A sheet-metal rover arm needs a solid root that hinges on a 25 mm pin. From the pin's axis, x runs to the wheel, z up, and y across from the arm's middle. The arm's 5052 top has its underside at z 42.3 from x 42 on. One 2.66 mm wall has its inner face at y 32.3 and reaches round the pin; it may be bored there. Its bend to the top has a 2.7 mm inside radius. A cross web stands at x 117.3. The root has to become one stiff piece with all of them. Two flanged bushes (25 × 28 × 11.5, flange 35 × 1.5) carry the pin. The facing arm's knuckles, with flanges, fill y 4.1 to 17.6 and −35.3 to −17.8 within 22 mm of the axis. Twist is 82 N m and sideways bending 102. Four a year.

The facing arm leaves two places on the pin, so the block is a fork with knuckles at y −16.1 to −4.1 and 17.8 to 33.8. With the bushes' flanges in place, that leaves 0.2 mm to the facing arm's. The slot between them runs to x 25, 3 mm clear of the other arm's 22 mm radius.

I mill it from 6061, which welds to 5052. The bushes' middles are 41 mm apart. Twist and sideways bending together make 131 N m, so each takes 3.2 kN, or 11 MPa on 25 × 11.5 mm. Around the 28 mm bores 8 mm of metal remains. They are bored after welding, since the heat would pull them out of line, and have a 1 mm lead for pressing.

A 38 mm pilot, 1.5 mm high, locates the block in the wall. The top edge is chamfered 3 mm to clear the bend. Behind the fork the block reaches from the top to the web, and two holes of 25 and 18 mm take out weight.

The part in build123d (millimetres):

```python
"""Root block."""

import math
from build123d import *

SHEET = 2.66
ARM_W, ARM_H = 70, 90
ARM_IN_Y, ARM_IN_Z = ARM_W / 2 - SHEET, ARM_H / 2 - SHEET
TOP_START = 42
FLOOR_START = 120
ROOT_PILOT = 38
KNUCKLE_R, FORK_X, BLOCK_HEEL, BLOCK_CHAMFER = 22, 25, 19, 3
BLOCK_END = FLOOR_START - SHEET
KNUCKLES = ((-16.1, -4.1), (17.8, 33.8))  # they interleave with those of the other arm
BLOCK_HOLES = ((55, 17, 25), (85, 24, 18))  # x, z, diameter
BUSH_D = 28
BUSH_LEAD = 1


def tangent(point, centre, radius, hand):
    """Where a line from the point touches the circle; hand 1 keeps the circle on its left."""
    du, dv = point[0] - centre[0], point[1] - centre[1]
    angle = math.atan2(dv, du) + hand * math.acos(radius / math.hypot(du, dv))
    return centre[0] + radius * math.cos(angle), centre[1] + radius * math.sin(angle)


def across(y):
    """The XZ plane at y; what is extruded from it runs toward -y."""
    return Plane.XZ.offset(-y)


(inner, gap_from), (gap_to, outer) = KNUCKLES
with BuildPart() as block:
    with BuildSketch(across(ARM_IN_Y)):
        with BuildLine():
            crown, heel = (TOP_START, ARM_IN_Z), (BLOCK_END, BLOCK_HEEL)
            Polyline(tangent(heel, (0, 0), KNUCKLE_R, -1), heel, (BLOCK_END, ARM_IN_Z), crown, tangent(crown, (0, 0), KNUCKLE_R, 1), close=True)
        make_face()
        Circle(KNUCKLE_R)
        for x, z, d in BLOCK_HOLES:
            with Locations((x, z)):
                Circle(d / 2, mode=Mode.SUBTRACT)
    extrude(amount=ARM_IN_Y - inner)
    chamfer(block.edges().filter_by(Axis.X).group_by(Axis.Y)[-1], BLOCK_CHAMFER)  # clears the bend
    with BuildSketch(across(outer)):
        Circle(ROOT_PILOT / 2)  # it locates the block in the long wall
    extrude(amount=outer - ARM_IN_Y)
    with Locations(Location((0, outer, 0), (-90, 0, 0)), Location((0, inner, 0), (90, 0, 0))):  # bored after welding; each bush is pressed in from its outer side
        CounterSinkHole(BUSH_D / 2, BUSH_D / 2 + BUSH_LEAD, counter_sink_angle=90)
    with Locations((FORK_X, gap_from, 0)):
        Box(ARM_H, gap_to - gap_from, ARM_H, align=(Align.MAX, Align.MIN, Align.CENTER), mode=Mode.SUBTRACT)

result = block.part
```
